- Soft grip surface on the palm side of a robot finger's first segment.
- Datum: the knuckle axis, z toward the fingertip. The segment is a painted aluminium casting, 15 mm wide at the axis, with its palm face 8 mm from the axis and 4 mm corner radii. From the axis to that face its sides draw in by 1.5° each.
- That face is free from z = 10 to z = 28. The wall behind the pad is 2 mm thick and may be recessed.
- The next finger's side is 4 mm away.
- Held objects press with up to 118 N, and also rub along the finger.
- Dry rooms, skin grease, frequent wiping.
- 8,000 a year.

Silicone keeps its grip and stands wiping, and a two-part press mould suits a thin curved piece. The pad runs from z = 16.6 to 27.3 and wraps round both corners, 7 mm up each side, so an object held at an angle still touches rubber.

It is 1 mm thick: 0.6 mm lies in a recess, which leaves 1.4 mm of casting behind it, and 0.4 mm stands proud. The recess takes the rubbing at the pad's ends, which glue alone would otherwise hold. A flat object bears only on the ribs' crests, between the rounded corners: that is 6.8 mm across and, less eight gaps of 0.5 mm, 6.7 mm along the finger. On those 46 mm², 118 N is about 2.6 MPa.

Ribs run across the finger at a pitch of 1.2 mm, with gaps 0.5 mm wide and 0.3 mm deep; under each gap 0.7 mm of rubber remains. The ends lean by 3.5° so that the pad leaves its mould.

The model, in CadQuery:

```python
"""First pad."""

from math import radians, tan
import cadquery as cq

DRAFT = 1.5
LEAN = tan(radians(DRAFT))
PAD_SUNK = 0.6
RIB_PITCH, RIB_GAP, RIB_DEPTH, PAD_DRAFT = 1.2, 0.5, 0.3, 3.5
FINGER = 7.5
FIRST_SECTION = (-8, 10.7, 4, 5.5, 0)
FINGER_PAD_PROUD = 0.4
FIRST_PAD = (16.6, 27.3, -1)


def finger_section(half, sizes, grow=0.0):
    """A length of finger; its sides have draft from the parting."""
    palm, back, palm_r, back_r, parting = sizes
    side = [(half + grow - LEAN * abs(y - parting), y) for y in (palm - grow, parting, back + grow)]
    return (
        cq.Workplane("XY")
        .polyline(side + [(-x, y) for x, y in side[::-1]])
        .close()
        .extrude(40)
        .edges("|Z").edges("<Y").fillet(palm_r + grow)
        .edges("|Z").edges(">Y").fillet(back_r + grow)
    )


def rib_gaps(pad):
    """The gaps between a pad's ribs, as strips across the digit."""
    start, end, reach = pad
    low, high = start + 0.9, end - 0.9
    count = int((high - low - RIB_GAP) / RIB_PITCH) + 1
    return (
        cq.Workplane("XZ", origin=(0, reach - 1, (low + high) / 2))
        .rarray(1, RIB_PITCH, 1, count)
        .rect(30, RIB_GAP)
        .extrude(15)
    )


def pad_zone(pad):
    """Where a wrapped pad lies, seen from the side; its ends lean for the mould."""
    start, end, reach = pad
    near, far = ((y - FIRST_SECTION[0]) * tan(radians(PAD_DRAFT)) for y in (-14, reach))
    return (
        cq.Workplane("YZ")
        .polyline([(-14, start + near), (reach, start + far), (reach, end - far), (-14, end - near)])
        .close()
        .extrude(15, both=True)
        .edges("|X").edges(">Y").fillet(1.6)
    )


def wrapped_pad(half, section, pad, sunk_by, proud):
    """A pad that wraps a segment's palm side."""
    gaps = rib_gaps(pad).cut(finger_section(half, section, proud - RIB_DEPTH))
    return (
        finger_section(half, section, proud)
        .intersect(pad_zone(pad))
        .cut(gaps)
        .cut(finger_section(half, section, -sunk_by))
    )


result = wrapped_pad(FINGER, FIRST_SECTION, FIRST_PAD, PAD_SUNK, FINGER_PAD_PROUD)
```
